We trim a 2.8 kg model-sized aircraft with ballast pieces in its nose. It balances 427 mm behind the nose tip, and the pieces sit about 17 mm behind it. One piece should move the balance by roughly 3 mm.

They stack in a round seat of 38.4 mm bore with four places, each 3 mm deep; unused places get wooden blanks of the same outline. One M3 screw, 10 mm above the seat's centre, holds the stack. A 3 mm brass air tube enters about 1 mm below the centre and slopes down and aft through the stack.

To get there each piece travels upright through a gate 45 mm wide and 34 mm high. Launch pulls at 5 g. Twelve a year.

Moving 2.8 kg by 3 mm from 410 mm away takes 2,800 × 3 / 410 = 20 g. In a place 3 mm deep and 38 mm across, aluminium would give about 8 g, so it has to be steel. Stainless plate needs no coating, and a laser cuts the outline.

The disc is 38 mm across with two flats 33 mm apart, at top and bottom, because a full round wouldn't pass the 34 mm gate. A 5 mm slot runs from the lower flat to just above the centre. It straddles the air tube with 1 mm each side, so discs come and go with the tube in place. The screw hole is 3.4 mm. What remains weighs 23 g. It takes the place of a 2 g blank, so it moves the balance by 21 × 410 / 2,800 = 3.1 mm.

CAD program (OpenSCAD, mm):

```openscad
// Nose weight, drawn flat about the seat's centre: in the aircraft y points up and z forward.

$fn = 96;

PLY = 3;  // thickness of the steel plate, the same as the wooden blanks'
WEIGHT_D = 38;
WEIGHT_H = 33;
WEIGHT_SLOT = 5;
WEIGHT_SCREW_Z = 10;
M3_CLEAR = 3.4;

module disc() {
    linear_extrude(PLY)
        difference() {
            intersection() {
                circle(d = WEIGHT_D);
                square([2 * WEIGHT_D, WEIGHT_H], center = true);
            }
            // way of the pitot tube
            hull()
                for (y = [-WEIGHT_D, 0])
                    translate([0, y])
                        circle(d = WEIGHT_SLOT);
            translate([0, WEIGHT_SCREW_Z])
                circle(d = M3_CLEAR);
        }
}

disc();
```
